Inside a robot's wrist head, a short cross shaft carries a spur gear outside its bearings and a bevel gear at its inner end; this piece holds the shaft's two ball bearings, 15 × 32 × 9, in line. From the head's side face, one bearing lies 47 to 56 mm deep and the other stands 5 to 14 mm out. The head has a 48 mm bore with a recess 55 mm across and 4 mm deep at its mouth, and a case with a 48 mm bore, 14 mm long, is screwed against the face afterwards. The spur gear pushes with up to 0.88 kN, 14.5 mm beyond the outer bearing's middle, and grease fills the space; the maker needs 400 a year.

The outer bearing lies in the case and the inner one in the head. If each had its own casting bore, their alignment would depend on how the castings are joined. One sleeve, turned from 42CrMo4 bar, carries both and also lines the case up with the head.

It is 70 mm long and 47.96 mm across, so it slides into both 48 mm bores. A 54 mm collar, 4 mm thick, fills the recess. The case covers the collar, which holds the sleeve lengthwise without screws.

Each end has a tight 32 mm seat, 9 mm deep. The bore between them is 28 mm, so each bearing has a 2 mm shoulder.

The bearings' middles are 61 mm apart. With the spur gear overhung by 14.5 mm, that gear alone loads the outer bearing with 0.88 × 75.5 / 61 = 1.1 kN, a quarter more than the tooth force.

The part in OpenSCAD (millimetres):

```openscad
// Bearing sleeve. Z runs outward along the cross shaft from the apex of its bevel gear; the head's side face is at z = 86.

$fn = 96;

SLIP = 0.04;  // off a spigot or a sliding shaft
TIGHT = 0.012;  // on a bearing's journal, and off its seat
LEAD = 0.5;  // every edge has a lead-in

B6002_OUTSIDE = 32;
B6002_WIDTH = 9;
SMALL_MITRE_BACK = 30;  // from the cone's apex
SIDE_Y = 86;
SIDE_FLOOR = 100;
SLEEVE_D = 48;
SLEEVE_COLLAR_D = 54;
SLEEVE_COLLAR_WIDTH = 4;
CROSS_BORE_D = 28;

// The sketch that is revolved about Z.
module half_section() {
    body = (SLEEVE_D - SLIP) / 2;
    collar = SLEEVE_COLLAR_D / 2;
    collar_z = SIDE_Y - SLEEVE_COLLAR_WIDTH;
    seat = (B6002_OUTSIDE - TIGHT) / 2;
    bore = CROSS_BORE_D / 2;
    low_seat_z = SMALL_MITRE_BACK + B6002_WIDTH;
    high_seat_z = SIDE_FLOOR - B6002_WIDTH;

    polygon([
        // outside, upwards
        [body - LEAD, SMALL_MITRE_BACK],
        [body, SMALL_MITRE_BACK + LEAD],
        [body, collar_z],
        [collar - LEAD, collar_z],
        [collar, collar_z + LEAD],
        [collar, SIDE_Y - LEAD],
        [collar - LEAD, SIDE_Y],
        [body, SIDE_Y],
        [body, SIDE_FLOOR - LEAD],
        [body - LEAD, SIDE_FLOOR],
        // inside, downwards
        [seat + LEAD, SIDE_FLOOR],
        [seat, SIDE_FLOOR - LEAD],
        [seat, high_seat_z],
        [bore + LEAD, high_seat_z],
        [bore, high_seat_z - LEAD],
        [bore, low_seat_z + LEAD],
        [bore + LEAD, low_seat_z],
        [seat, low_seat_z],
        [seat, SMALL_MITRE_BACK + LEAD],
        [seat + LEAD, SMALL_MITRE_BACK],
    ]);
}

module sleeve() {
    rotate_extrude() half_section();
}

sleeve();
```
